An ionizing bar needs a bare conductor along its underside, as a reference for its ±7 kV points and to collect ions, whose current one lead takes to an amplifier. It lies in two grooves of a plastic rail, 1.1 mm wide, 1.05 mm deep and 17.4 mm apart, where dabs of an elastic adhesive hold it; from the rail's left end the last emitter cup reaches to 456.5 mm, and cups can come within 0.2 mm of the underside. In the first 6.5 mm each groove opens into a slot 1.3 mm wide through the 2.5 mm floor, so that the conductor can rise into a hollow end cap, with 25 mm of free length, where the lead is joined and an earthed pipe runs along the centre line 5.85 mm above the underside; allow for ozone, alcohol wiping and 5,000 a year.

One hairpin of 1 mm wire lies in both grooves, and its bow joins the two legs, so a single lead serves both. The wire lies flush with the underside, where a cup that is pushed in cannot touch it. The legs run to 456 mm, about level with the last cup's edge.

Near the left end both legs step up 3 mm at 45 degrees, inside the slots. The bow then lies between 3 and 4 mm above the underside: 0.5 mm over the rail's floor and 1.85 mm under the earthed pipe. If it touched the pipe, the ion current would go to earth and not to the amplifier. The bow's 8.7 mm radius matches the groove spacing, and the step has 2 mm bends.

Stainless steel 304 stands ozone and alcohol bare, with no plating for the cloth to wear through. Wire bending needs no tool of its own for this shape.

The model, in OpenSCAD:

```openscad
// Ground electrode. x = 0 is the rail's left end; z = 0 is the legs' centre line,
// 0.5 mm above the rail's underside.

$fn = 96;

PITCH = 60;
FIRST = 24;
MANIFOLD_L = 4 * PITCH;
WIRE_D = 1;
WIRE_Y = 8.7;
WIRE_LEG = 2 * MANIFOLD_L - FIRST;
// it steps up into the left cap
JOG_AT = 1.5;
JOG_H = 3;
JOG_R = 2;

JOG_T = JOG_R * tan(45 / 2);  // from a corner of the jog to the end of its bend
eps = 0.01;

// straight wire along x
module rod(x0, x1) {
    translate([x0, 0, 0])
        rotate([0, 90, 0])
            cylinder(d = WIRE_D, h = x1 - x0);
}

// wire bent about z
module bend(r, start, angle) {
    rotate([0, 0, start])
        rotate_extrude(angle = angle)
            translate([r, 0])
                circle(d = WIRE_D);
}

// one side of the wire, drawn with its height along y
module leg() {
    rod(JOG_AT + JOG_H + JOG_T - eps, WIRE_LEG);

    translate([JOG_AT + JOG_H + JOG_T, JOG_R, 0])
        bend(JOG_R, 225, 45);

    slope = JOG_H * sqrt(2) - 2 * JOG_T + 2 * eps;
    translate([JOG_AT + JOG_H / 2, JOG_H / 2, 0])
        rotate([0, 0, 135])
            rod(-slope / 2, slope / 2);

    translate([JOG_AT - JOG_T, JOG_H - JOG_R, 0])
        bend(JOG_R, 45, 45);

    translate([0, JOG_H, 0])
        rod(-JOG_R - eps, JOG_AT - JOG_T + eps);
}

union() {
    for (y = [WIRE_Y, -WIRE_Y])
        translate([0, y, 0])
            rotate([90, 0, 0])
                leg();

    translate([-JOG_R, 0, JOG_H])
        bend(WIRE_Y, 90, 180);
}
```
